In a toy's gearbox, reversing the motor must change which of two small gears drives a wheel. This part carries both gears and rocks between two positions. 120,000 a year, greased for life.

Datum: the pivot axis, and the gearbox wall as height 0, measured inward.

- Pivot: a 1 mm steel pin that turns with the part and runs in both walls. It is knurled from height 0 to 2.1.
- A central driving gear ends at height 2.5; the smooth face below its teeth is at height 5.1.
- The two gears stand opposite each other, 4.4 mm from the pivot. They have 1.9 mm bores and fill heights 1.6 to 5.0.
- A spring pushes the driving gear's smooth face toward the part with 0.09 N. Friction there must rock the part, whichever way up the toy is held.
- Stops: two 1.8 mm posts, 1.3 mm high. At each end of the 26° swing one stands 3 mm along the part and 2.6 mm off its centre line.
- Tooth loads put up to 2 N sideways on each gear, at height 3.4.

Only a faint drag is available to move this part, so it must have no heavy end. It is a symmetrical bar with a gear at each end, balanced on its pivot in any position.

The studs that carry the gears also do the dragging. They are 1.8 mm thick and reach height 5.1, where the smooth face presses on their ends. At 4.4 mm radius and a friction of 0.15 this gives 0.15 × 0.09 × 4.4 = 0.06 N mm. Drag near the pivot would give much less.

Acetal suits studs on which gears run, and moulding forms bar and studs in one piece. Side load bends a stud by 2 × 1.9 = 3.8 N mm on 0.57 mm³, under 7 MPa.

The bar is 1.3 mm thick and 3.4 mm wide, so its flanks meet the stops. A 2.4 mm hub stands 0.2 mm proud toward the wall and takes the spring's thrust at a small radius. Its 0.985 mm bore grips the pin.

The part in build123d (millimetres):

```python
"""Swing arm. A balanced bar, fast on its pivot pin, which turns in both walls. Its two studs carry the swing gears and drag on the driving gear's smooth face.

The pivot is the z axis. The gearbox wall, height 0, lies at z = 2.3, and heights run from it toward -z."""

import math
from collections import namedtuple
from build123d import *

DRAFT = 1
Gear = namedtuple("Gear", "teeth module backlash clearance")
RIGHT_PINION, RIGHT_GEAR, SUN, SWING_GEAR, IDLER, LEFT_GEAR = (Gear(teeth, 0.4, 0.1, 0.1) for teeth in (12, 24, 10, 12, 14, 20))
CASE_IN = (-7.3, 2.3)
LEVEL_ARM = (0.8, 2.1)
THRUST_D = 2.4
STUB = 0.4
LAND_Z = -2.8
SUN_END = -0.2
PIN = (1, 11.5)
LEAD_IN = 0.3
PRESS = 0.985  # the bore, as a share of the knurled pin that is pressed into it
ARM_W = 3.4
STUD_D = 1.8


def centres(gear, other):
    return gear.module * (gear.teeth + other.teeth) / 2


SWING_R = centres(SUN, SWING_GEAR)


def post(x, y, z0, z1, d, draft=DRAFT):
    """A round boss or core pin, d across at z1, that widens by its draft toward z0."""
    plane = Plane((x, y, z0), x_dir=(1, 0, 0), z_dir=(0, 0, z1 - z0))
    grow = abs(z1 - z0) * math.tan(math.radians(draft))
    return Solid.make_cone(d / 2 + grow, d / 2, abs(z1 - z0), plane) if draft else Solid.make_cylinder(d / 2, abs(z1 - z0), plane)


def peg(x, y, z0, z1, d):
    """A parallel peg with a lead-in at z1."""
    with BuildPart(mode=Mode.PRIVATE) as pin:
        add(post(x, y, z0, z1, d, 0))
        chamfer(pin.edges().sort_by(Axis.Z)[-1 if z1 > z0 else 0], LEAD_IN)
    return pin.part


def each(solids, mode=Mode.ADD):
    """Adds solids to the open part, or cuts them from it, one by one."""
    for solid in solids:
        add(solid, mode=mode, clean=False)


with BuildPart() as arm:
    with BuildSketch(Plane.XY.offset(LEVEL_ARM[0])):
        SlotCenterToCenter(2 * SWING_R, ARM_W)
    extrude(amount=LEVEL_ARM[1] - LEVEL_ARM[0])
    each(peg(side * SWING_R, 0, LEVEL_ARM[0], LAND_Z, STUD_D) for side in (-1, 1))
    add(post(0, 0, SUN_END + STUB, CASE_IN[1], THRUST_D, 0))
    Hole(PIN[0] * PRESS / 2, 20)

result = arm.part
```
